We need 20,000 a year of the plate that closes the left end of a folded sheet tray on a grill cart. Work from the tray's back face, its underside and its mid-length. The tray's sheet is 0.8 mm and ends 332 mm to the left. Its back is 104 mm high with a hem folded inward that reaches down to 98.8 mm; its floor runs 102 mm forward to a front lip 33 mm high. Rivet holes of 2.7 mm wait at 324 mm left: in the back at heights of 55 and 93 mm, and in the floor 82 mm forward. Two screw heads 12 mm across sit on the back's inner face at 312 mm left, at heights of 38 and 86 mm. The plate keeps bottles from sliding out and ties floor to back under a 50 N load, outdoors, where hands touch it.

The piece is blanked from 0.8 mm DC01 and folded. The wall stands just outside the tray's cut end, with its outer face at 333 mm, so it hides the cut end of the front lip.

Its top slopes from 98 mm at the back to 33 mm at the front, meeting the lip. This makes the wall a gusset between floor and back.

Two tabs fold inward, one onto the back and one onto the floor, and take the three rivets through 2.7 mm holes. They reach in 14 mm from the outer face, to 319 mm, and so clear the screw heads by 1 mm. The back tab stops at 98.4 mm, just under the hem. The tabs stop short of the corner between them, so the two folds don't run into each other.

Tumbling takes the burr off the exposed edge before powder coating.

CAD program (CadQuery, mm):

```python
"""Left tray end."""

import cadquery as cq

SHEET = 0.8
HEM = 4  # flat of a folded edge
TRAY_X = 333
TRAY_D = 102
TRAY_BACK = 104
TRAY_FRONT = 33
TRAY_TAB = 14
RIVET_HOLE = 2.7
RIVET_X = 324
RIVET_Z = (55, 93)

side = -1

x, tab, flat = side * (TRAY_X - SHEET / 2), side * (TRAY_X - TRAY_TAB), 3 * SHEET
top = TRAY_BACK - HEM - 2 * SHEET


def section(plane, up):
    """Bent sheet seen end on, from the end plate round to the tab; up is the way the plate runs (1 or -1)."""
    outer, inner, bend = side * TRAY_X, side * (TRAY_X - SHEET), side * (TRAY_X - 2 * SHEET)
    return (
        plane.moveTo(outer, up * 5)
        .lineTo(outer, up * flat)
        .tangentArcPoint((bend, up * SHEET), relative=False)
        .lineTo(tab, up * SHEET)
        .lineTo(tab, up * 2 * SHEET)
        .lineTo(bend, up * 2 * SHEET)
        .tangentArcPoint((inner, up * flat), relative=False)
        .lineTo(inner, up * 5)
        .close()
    )


end = (
    cq.Workplane("YZ", origin=(x, 0, 0))
    .polyline([(-flat, flat), (-flat, top), (-10, top), (-TRAY_D, TRAY_FRONT), (-TRAY_D, flat)])
    .close()
    .extrude(SHEET / 2, both=True)
)

# tab on the back wall
end = end.union(section(cq.Workplane("XY").workplane(offset=2 * flat), -1).extrude(top - 2 * flat))

# tab on the floor
end = end.union(section(cq.Workplane("XZ").workplane(offset=2 * flat), 1).extrude(TRAY_D - 3 * flat))

back_rivets = (
    cq.Workplane("XZ")
    .pushPoints([(side * RIVET_X, z) for z in RIVET_Z])
    .circle(RIVET_HOLE / 2)
    .extrude(4 * SHEET)
)
floor_rivet = (
    cq.Workplane("XY")
    .moveTo(side * RIVET_X, -0.8 * TRAY_D)
    .circle(RIVET_HOLE / 2)
    .extrude(4 * SHEET)
)

result = end.cut(back_rivets).cut(floor_rivet)
```
